- Lower half of a hinged clamp that holds a gripper on the bottom plate of an underwater vehicle. With the lid open, the gripper is drawn out forward by hand.
- Datum: the gripper's axis, 22 mm above the plate. Its housing is 36 mm across, but the end cap that follows it out is 37 mm.
- The plate has four M5 threads, 34 mm apart across the axis and 16 mm along it.
- The lid turns on a 4 mm pin, 26 mm inboard of the axis at its height. An M5 thumb screw closes it, 24 mm outboard; crews undo it often.
- Lengthwise, from the middle of the screw pattern, 13.5 mm are free aft and 16 mm forward.
- A 1 kg load in the jaws, 229 mm ahead, tips the gripper with 2.3 N m.
- Salt water and silt. Quantity: 40 a year.

Hinge, bore and screw seats lie in different directions, and only 40 are needed, so the clamp is sintered in PA12 in one piece. It also does not corrode, and is softer than the housing's coating.

It is 26 mm long, nearly all the room there is. The tipping load puts 2.3 N m / 16 mm = 144 N on one pair of M5 screws. Their heads sink beside the 36 mm bore onto seats 3.5 mm above the plate. The screws have 0.25 mm of play to each side in their 5.5 mm holes; with that taken up, about 0.7 mm is left to the housing. Seats 4.5 mm above the plate would leave less than 0.2 mm even with the screws centred, so a steel head could touch the housing and wear through its coating, and salt water would then attack the metal.

The seats are 9 mm wide. Closed, they would leave walls only 0.5 mm thick at both ends of the clamp, too thin to sinter soundly. Such walls would carry nothing, so the seats are open through the end faces.

The top stops 1 mm below the axis, so that the lid can close on the housing before the halves meet. The lips flare to 37 mm there, which lets the end cap pass once the gripper is lifted slightly.

A central knuckle, 11 mm long, carries the hinge pin in a reamed hole. The thumb screw gets a hole for a brass insert, since a thread in plain PA12 would wear with frequent opening.

CAD program (FreeCAD, mm):

```python
"""Gripper clamp."""

import math

import FreeCAD as App
import Part
from FreeCAD import Vector

SIDES = (-1, 1)  # both ways from the middle
CLEAR = {2: 2.4, 2.2: 2.5, 2.5: 2.9, 2.9: 3.3, 3: 3.4, 4: 4.5, 5: 5.5}


def corners_of(width, height, x=0, y=0):
    return [(x + i * width / 2, y + j * height / 2) for i in SIDES for j in SIDES]


PLATE_T = 12
BOTTOM_Z = 12
BOTTOM_TOP = BOTTOM_Z + PLATE_T
SINTER_PLAY = 0.3
GRIPPER_AT = (87, -15, 46)
GRIP_D = 36
GRIP_CLAMP_L = 26
GRIP_CLAMP_GAP = 2
GRIP_CLAMP_FLARE = (1.5, 3.5)
GRIP_CLAMP_SCREWS, GRIP_CLAMP_SEAT, HINGE_X, KNUCKLE = corners_of(34, 16), 3.5, -26, 11
THUMB_X = 24
THUMB_INSERT = 8
HINGE_D = 4
HINGE_R = 4.5


def prism(corners, length):
    """A prism from corners (x, y, radius), centred on the XY plane."""
    corners = [(*c, 0)[:3] for c in corners]
    points = [Vector(x, y, -length / 2) for x, y, _ in corners]
    bends = []
    for k, (_, _, radius) in enumerate(corners):
        p = points[k]
        if not radius:
            bends.append((p, p, p))
            continue
        u = (points[k - 1] - p).normalize()
        v = (points[(k + 1) % len(points)] - p).normalize()
        half = u.getAngle(v) / 2
        reach = radius / math.tan(half)
        middle = p + (u + v).normalize() * (radius / math.sin(half) - radius)
        bends.append((p + u * reach, middle, p + v * reach))
    edges = []
    for corner, bend, following in zip(corners, bends, bends[1:] + bends[:1]):
        if corner[2]:
            edges.append(Part.Arc(*bend).toShape())
        edges.append(Part.LineSegment(bend[2], following[0]).toShape())
    return Part.Face(Part.Wire(edges)).extrude(Vector(0, 0, length))


def block(x, y, z):
    """A box between pairs of coordinates."""
    return Part.makeBox(x[1] - x[0], y[1] - y[0], z[1] - z[0], Vector(x[0], y[0], z[0]))


def seat(x, z, width, depth):
    """A screw's seat, round inside and open towards the nearer end face."""
    r, way = width / 2, math.copysign(1, z)
    a, b = Vector(x - r, 0, z), Vector(x + r, 0, z)
    c, d = Vector(x + r, 0, 3 * z), Vector(x - r, 0, 3 * z)
    wire = Part.Wire([
        Part.Arc(a, Vector(x, 0, z - way * r), b).toShape(),
        Part.LineSegment(b, c).toShape(),
        Part.LineSegment(c, d).toShape(),
        Part.LineSegment(d, a).toShape(),
    ])
    return Part.Face(wire).extrude(Vector(0, -depth, 0))


GRIP_CLAMP_DROP = GRIPPER_AT[2] - BOTTOM_TOP
HINGE_ROOM = HINGE_R + 2 * SINTER_PLAY


def upright(points, y, d, depth):
    """Holes going down from height y."""
    return [Part.makeCylinder(d / 2, depth, Vector(x, y, z), Vector(0, -1, 0)) for x, z in points]


def make_gripper_clamp():
    """Hinged at the split. Its lips are flared, so that the end cap passes when the gripper is drawn forward.

    The origin lies on the gripper's axis, midway along the clamp; x points outboard, y up and z forward.
    """
    split, left, (out, down) = -GRIP_CLAMP_GAP / 2, HINGE_X - HINGE_R, GRIP_CLAMP_FLARE
    clamp = prism([(left, -GRIP_CLAMP_DROP), (23, -GRIP_CLAMP_DROP, 2), (30, -12, 2), (30, split), (left, split)], GRIP_CLAMP_L)
    clamp = clamp.cut(block((left, HINGE_X + HINGE_ROOM), (-HINGE_ROOM, 0), (-GRIP_CLAMP_L / 2, GRIP_CLAMP_L / 2)))
    knuckle = prism([(left, -HINGE_ROOM), (HINGE_X + HINGE_R, -HINGE_ROOM), (HINGE_X + HINGE_R, HINGE_R, 4.4), (left, HINGE_R, 4.4)], KNUCKLE)
    clamp = clamp.fuse(knuckle).removeSplitter()
    clamp = clamp.cut(Part.makeCylinder(GRIP_D / 2, GRIP_CLAMP_L, Vector(0, 0, -GRIP_CLAMP_L / 2)))
    lip = GRIP_D / 2 - 1
    clamp = clamp.cut(prism([(lip, split - down), (lip + out, split), (-lip - out, split), (-lip, split - down)], GRIP_CLAMP_L))
    clamp = clamp.cut(Part.makeCylinder(HINGE_D / 2, GRIP_CLAMP_L, Vector(HINGE_X, 0, -GRIP_CLAMP_L / 2)))
    for x, z in GRIP_CLAMP_SCREWS:  # the screws' seats run out through the end faces
        clamp = clamp.cut(seat(x, z, 9, GRIP_CLAMP_DROP - GRIP_CLAMP_SEAT))
    for hole in upright(GRIP_CLAMP_SCREWS, 0, CLEAR[5], GRIP_CLAMP_DROP):
        clamp = clamp.cut(hole)
    for hole in upright([(THUMB_X, 0)], split, 6, THUMB_INSERT + 3):
        clamp = clamp.cut(hole)
    return clamp.removeSplitter()


result = make_gripper_clamp()
Part.show(result)
```
